Thirty-three of these links, hinged on 1.5 mm steel pins at 13 mm pitch, make one track of a small robot; 1,320 are needed a year. Each pin is knurled over 4 mm at one end, to bite in an outer knuckle. One pin in each track is 1.4 mm thick instead and slides out, to open the track; an E-clip at each end keeps it. From the track's middle, the wheels run on bands between 4.5 and 9.4 mm on each side, 1.8 mm inward of the line of the pins. End wheels have a central groove 4.6 mm wide and 3.7 mm deep.

The driving wheel has 11 gaps across that groove, each 2.4 mm wide at the floor with flanks leaning 25°, and links fold 33° round it. The hull's side stands 24.5 mm from the track's middle. The drive pulls with up to 27 N, and a knock can press 100 N through one link. The track runs on floors, gravel and wet grass, with no lubrication.

Acetal slides well on steel without grease and takes up hardly any water. So many equal pieces repay a simple mould. It parts on the line of the pins, with 1° of draft each way, and a slide on each side carries the core pins.

One 14 mm middle knuckle turns between two outer ones with 0.3 mm of side play. The pin is pressed into the outer knuckles at 1.49 mm and runs free in 1.7 mm. That free bore is set 0.1 mm short of the pitch, so a pulled track measures 13 mm. Round it 0.95 mm of wall is left: 27 N over 2 x 0.95 x 14 mm is 1 MPa, so wear decides here.

A central horn, 3.6 mm wide, takes the drive and guides the track with 0.5 mm a side in the groove. It stands 3.2 mm above the running face. If one horn takes all 27 N at its tip, its root sees about 6 MPa. Ribs reach 3 mm below the pins for grip, and tabs widen the link to 40 mm.

The model, in CadQuery:

```python
"""Track link. Its own pin lies on x; the next link's lies a pitch along y; z points into the loop."""

import math
import cadquery as cq

SIDES = {"left": 1, "right": -1}
LEAD = 0.4  # the two through holes lie so far off the link's middle, toward its own pin
PITCH = 13
TRACK_W = 40
KNUCKLE_R, GROUSER = 1.8, 3  # from the line of the pins
WEB_IN, WEB_OUT = 1, 1.4
HINGE_W, MIDDLE_W, OUTER_W, HINGE_PLAY = 30, 14, 5.6, 0.3
TAB_L, TAB_DIMPLE, RIB_T, RIB_YS = 6.4, 0.5, 1, (3.2, 5.6)
LINK_DRAFT = 1  # each way from the line of the pins
LINK_HOLE_D, LINK_HOLE_X = 2.4, 12
HORN_W, HORN_H, HORN_ROOT, HORN_TIP, HORN_FLANK_R, HORN_DRAFT = 3.6, 5, 4.8, 1, 6, 8  # its tip swings into a loaded sprocket 0.3 clear
PIN_D = 1.5
PIN_TIGHT = 1.49
PIN_FREE = 1.7
PIN_LEAD = 0.3
FREE_BORE_Y = PITCH - (PIN_FREE - PIN_D) / 2  # so that a pulled track has the sprocket's pitch


def tan(degrees):
    return math.tan(math.radians(degrees))


def across(side, x, y, z):
    """On a crosswise axis, with z outboard."""
    return cq.Plane(origin=(side * x, y, z), xDir=(0, side, 0), normal=(side, 0, 0))


BOTH = list(SIDES.values())

clear, middle, lane = KNUCKLE_R + 2 * HINGE_PLAY, PITCH / 2, HINGE_W / 2 - OUTER_W
eye = MIDDLE_W / 2 + HINGE_PLAY


def crosswise():
    """For sections in y and z, extruded past both ends of the link."""
    return cq.Workplane("YZ", origin=(-TRACK_W, 0, 0))


def lengthwise(points):
    """A prism along y, from its outline in x and z."""
    return cq.Workplane("XZ", origin=(0, TRACK_W, 0)).polyline(points).close().extrude(2 * TRACK_W)


def outline(a0, a1, z0, z1, way=1):
    """Two drafted walls that stand at a0 and a1 on the line of the pins; way -1 for a pocket."""
    lean = way * tan(LINK_DRAFT)
    levels = sorted({z0, min(max(z0, 0), z1), z1})
    return [(a0 + abs(z) * lean, z) for z in levels] + [(a1 - abs(z) * lean, z) for z in reversed(levels)]


def block(x0, x1, y0, y1, z0, z1, way=1):
    """Drafted on all four sides."""
    section = crosswise().polyline(outline(y0, y1, z0, z1, way)).close().extrude(2 * TRACK_W)
    return section.intersect(lengthwise(outline(x0, x1, z0, z1, way)))


def bar(y0, y1, z0, z1):
    return crosswise().center((y0 + y1) / 2, (z0 + z1) / 2).rect(y1 - y0, z1 - z0).extrude(2 * TRACK_W)


def knuckle(y):
    return crosswise().center(y, 0).circle(KNUCKLE_R).extrude(2 * TRACK_W)


def between(x0, x1, section):
    """Cut to length with drafted ends."""
    return section.intersect(lengthwise(outline(x0, x1, -GROUSER, GROUSER)))


link = block(-HINGE_W / 2, HINGE_W / 2, clear, PITCH - clear, -WEB_OUT, WEB_IN)
link = link.union(block(-lane, lane, clear, PITCH - clear, 0, KNUCKLE_R))  # the wheels run on this face
link = link.union(
    between(-MIDDLE_W / 2, MIDDLE_W / 2, knuckle(PITCH).union(bar(middle, PITCH, -WEB_OUT, KNUCKLE_R)))
)
ear = between(eye, HINGE_W / 2, knuckle(0).union(bar(0, middle, -WEB_OUT, WEB_IN)))
ear = ear.union(between(eye, lane, bar(0, middle, 0, KNUCKLE_R)))
link = link.union(ear).union(ear.mirror("YZ"))

tab_from, tab_to, rim = middle - TAB_L / 2, middle + TAB_L / 2, 1.5 * RIB_T
link = link.union(block(-TRACK_W / 2, TRACK_W / 2, tab_from, tab_to, -WEB_OUT, WEB_IN))
tab_rim = block(HINGE_W / 2, TRACK_W / 2, tab_from, tab_from + rim, -GROUSER, 0)
link = link.union(tab_rim).union(tab_rim.mirror("YZ"))
dimple = block(HINGE_W / 2, TRACK_W / 2 - RIB_T, tab_from + rim, tab_to - rim, WEB_IN - TAB_DIMPLE, WEB_IN, -1)
link = link.cut(dimple).cut(dimple.mirror("YZ"))
link = link.union(block(-TRACK_W / 2, TRACK_W / 2, tab_to - rim, tab_to, -GROUSER, 0))  # grouser
for y in RIB_YS:
    link = link.union(block(-MIDDLE_W / 2, MIDDLE_W / 2, y, y + RIB_T, -GROUSER, 0))

hole_r = LINK_HOLE_D / 2
mouth_r = hole_r + GROUSER * tan(LINK_DRAFT)
for s in BOTH:
    link = link.cut(
        cq.Workplane("XZ", origin=(s * LINK_HOLE_X, middle - LEAD, 0))
        .polyline([(0, -GROUSER), (mouth_r, -GROUSER), (hole_r, 0), (mouth_r, GROUSER), (0, GROUSER)])
        .close()
        .revolve(360, (0, 0, 0), (0, 1, 0))
    )

# the horn drives and guides the track
horn_top = HORN_W / 2 - (HORN_H - KNUCKLE_R) * tan(HORN_DRAFT)
horn = (
    crosswise()
    .moveTo(middle - HORN_ROOT / 2, KNUCKLE_R)
    .radiusArc((middle - HORN_TIP / 2, HORN_H), HORN_FLANK_R)
    .lineTo(middle + HORN_TIP / 2, HORN_H)
    .radiusArc((middle + HORN_ROOT / 2, KNUCKLE_R), HORN_FLANK_R)
    .close()
    .extrude(2 * TRACK_W)
    .intersect(
        lengthwise([(-HORN_W / 2, KNUCKLE_R), (HORN_W / 2, KNUCKLE_R), (horn_top, HORN_H), (-horn_top, HORN_H)])
    )
)
link = link.union(horn)

for y, d, mouth in ((0, PIN_TIGHT, HINGE_W / 2), (FREE_BORE_Y, PIN_FREE, MIDDLE_W / 2)):
    for s in BOTH:
        link = (
            link.copyWorkplane(cq.Workplane(across(s, mouth, y, 0)))
            .pushPoints([(0, 0)])
            .cskHole(d, d + 2 * PIN_LEAD, 90, depth=mouth)
        )

result = link
```
